A robot arm in a vacuum chamber is driven by a reducer in air. This shaft joins them through three lip seals, and no leak path may run through it.

All positions are from the arm's mounting face.
- Arm: 25 mm pilot hole, six M5 screws evenly spaced on a 34 mm circle, one 4 mm dowel on the same circle, midway between two screws.
- Seals for a 45 mm shaft: at 22.6 to 30.6, 36.6 to 44.6 and 50.6 to 58.6 mm. The two nearest the arm are pushed on over its end.
- Reducer: seat at 73 mm, with a 40 mm recess 3 mm deep, six M5 threads evenly spaced on a 60 mm circle and a 4 mm dowel on the same circle, midway between two threads. Screws go in from the arm's side.
- Housing: opens to 94 mm diameter from 58.6 mm on.

Loads are 34 N m of torque, 7.4 N m of tilt and 160 N of air pressure. It turns at up to 178 degrees/s, round the clock. Quantity: 300 a year.

Seal lips wear a soft shaft, and plating could flake into the chamber. I use 420 stainless, induction-hardened to 52 HRC on the 45 mm journal and then ground. The arm end tapers to 41 mm over 7.5 mm, a 15 degree lead-in that spares the lips.

Towards the reducer a 72 mm flange, 7 mm thick, takes the six screws. Their 5 mm heads stay 2.4 mm clear of the housing's step. A 2.5 mm spigot centres the shaft.

A 35 mm bore, 60 mm deep, lightens it from the reducer side and stops 15.5 mm short of the arm face. The arm's threaded holes are blind and end 3.3 mm before that bore, so vacuum and air stay apart.

The wall left is 5 mm, 4.6 mm at the grinding run-out. Torsion there is 34,000 / 10,300 = 3.3 MPa.

CAD program (FreeCAD, mm):

```python
"""Output shaft. Its origin is the face that carries the arm. No hole passes from the vacuum side to the air side."""

import math
import FreeCAD as App
import Part
from FreeCAD import Vector

SLIP = 0.03  # clearance of a slip fit or a pilot, off the shaft
EDGE, RELIEF_DEPTH = 0.5, 0.4  # lead-in and broken edge; run-out beside a ground shoulder
CLEAR = {3: 3.4, 4: 4.5, 5: 5.5, 6: 6.6}
PITCH = {3: 0.5, 4: 0.7, 5: 0.8, 6: 1.0}
Z_COLLAR_TOP = 66
JOURNAL_D = 45
SIX = tuple(range(0, 360, 60))
CASE_SHOWN = 35
REGISTER = 4
CASE_L = CASE_SHOWN + 2 * REGISTER
Z_CASE = Z_COLLAR_TOP - REGISTER
Z_MID = Z_CASE + CASE_L / 2
DISC_PITCH = 8
Z_DISCS = Z_MID - DISC_PITCH
CARRIER_T = 17.5
RECESS_D = 40
DOWEL_D = 4
Z_CARRIER = Z_DISCS - CARRIER_T
OUTPUT_FLANGE_D, OUTPUT_FLANGE_T, OUTPUT_PCD, OUTPUT_DOWEL_ANGLE = 72, 7, 60, 60
OUTPUT_SCREW_ANGLES = tuple(a + 30 for a in SIX)
OUTPUT_PROUD, PILOT_D, PILOT_L, ARM_PCD, ARM_DOWEL_ANGLE = 15, 25, 4, 34, 150
NOSE_D, NOSE_L = 41, 7.5  # lead-in of 15 degrees for the seals' lips, ISO 6194
OUTPUT_BORE_D, OUTPUT_BORE_DEPTH, OUTPUT_SPIGOT = 35, 60, 2.5
OUTPUT_L = Z_CARRIER + OUTPUT_PROUD


def polar(r, angle, z=0):
    return Vector(r * math.cos(math.radians(angle)), r * math.sin(math.radians(angle)), z)


def circle_of(r, angles, z=0):
    return [polar(r, a, z) for a in angles]


def chamfered(profile):
    """The corners (diameter, z) of a turned profile whose rows are (diameter, z) or (diameter, z, chamfer)."""
    corners = []
    for k, (d, z, *edge) in enumerate(profile):
        if not edge:
            corners.append((d, z))
            continue
        for other in (profile[k - 1], profile[(k + 1) % len(profile)]):
            share = edge[0] / math.hypot((other[0] - d) / 2, other[1] - z)
            corners.append((d + (other[0] - d) * share, z + (other[1] - z) * share))
    return corners


def half_section(profile):
    points = [Vector(d / 2, 0, z) for d, z in chamfered(profile)]
    return Part.Face(Part.makePolygon(points + points[:1]))


def turned(section):
    return section.revolve(Vector(0, 0, 0), Vector(0, 0, 1), 360)


def relief_section(d, z, width):
    """A round-bottomed run-out for the grinding wheel in a journal of diameter d, with its middle at z."""
    r = width / 2
    bottom = d / 2 - RELIEF_DEPTH
    side, rise = bottom + r / 2, r * math.sin(math.radians(60))
    low, high = Vector(side, 0, z - rise), Vector(side, 0, z + rise)
    arc = Part.Arc(low, Vector(bottom, 0, z), high).toShape()
    return Part.Face(Part.Wire([arc, Part.makeLine(high, low)]))


def drilled(d, depth, mouth=0.3):
    """A hole down from z = 0 with a chamfered mouth and a 140 degree point."""
    return turned(half_section([(0, 0), (d + 2 * mouth, 0), (d, -mouth), (d, -depth), (0, -depth - d / 2 * math.tan(math.radians(20)))]))


def tap_drill_depth(d, depth):
    return depth + 3 * PITCH[d]


def tapped(d, depth):
    """A blind thread down from z = 0, with its core hole three pitches deeper."""
    core, bottom = d - PITCH[d], tap_drill_depth(d, depth)
    rows = [(0, 0), (d + 0.4, 0), (d, -0.2), (d, -depth), (core, -depth), (core, -bottom), (0, -bottom - core / 2 * math.tan(math.radians(20)))]
    return turned(half_section(rows))


def from_below(hole, points):
    upward = hole.rotated(Vector(0, 0, 0), Vector(1, 0, 0), 180)
    return [upward.translated(p) for p in points]


OUTPUT_NECK_Z = OUTPUT_L - OUTPUT_FLANGE_T
OUTPUT_TOP = OUTPUT_L + OUTPUT_SPIGOT
OUTPUT_NOSE = [(0, -PILOT_L), (PILOT_D, -PILOT_L, EDGE), (PILOT_D, 0), (NOSE_D, 0), (JOURNAL_D, NOSE_L), (JOURNAL_D, OUTPUT_NECK_Z), (OUTPUT_FLANGE_D, OUTPUT_NECK_Z, EDGE)]
OUTPUT_HEAD = [(OUTPUT_FLANGE_D, OUTPUT_L, EDGE), (RECESS_D - SLIP, OUTPUT_L), (RECESS_D - SLIP, OUTPUT_TOP, EDGE), (OUTPUT_BORE_D, OUTPUT_TOP),
               (OUTPUT_BORE_D, OUTPUT_TOP - OUTPUT_BORE_DEPTH), (0, OUTPUT_TOP - OUTPUT_BORE_DEPTH)]
ARM_TAP_DEPTH, ARM_DOWEL_DEPTH, HEAD_DOWEL_DEPTH, OUTPUT_RELIEF_W = 9, 8, 5, 3

shaft = turned(half_section(OUTPUT_NOSE + OUTPUT_HEAD))
shaft = shaft.cut(turned(relief_section(JOURNAL_D, OUTPUT_NECK_Z - OUTPUT_RELIEF_W / 2, OUTPUT_RELIEF_W)))

holes = [Part.makeCylinder(CLEAR[5] / 2, OUTPUT_FLANGE_T + 2, p) for p in circle_of(OUTPUT_PCD / 2, OUTPUT_SCREW_ANGLES, OUTPUT_NECK_Z - 1)]
holes.append(drilled(DOWEL_D, HEAD_DOWEL_DEPTH).translated(polar(OUTPUT_PCD / 2, OUTPUT_DOWEL_ANGLE, OUTPUT_L)))
holes += from_below(tapped(5, ARM_TAP_DEPTH), circle_of(ARM_PCD / 2, SIX))
holes += from_below(drilled(DOWEL_D, ARM_DOWEL_DEPTH), [polar(ARM_PCD / 2, ARM_DOWEL_ANGLE)])
for hole in holes:
    shaft = shaft.cut(hole)

result = shaft
Part.show(result)
```
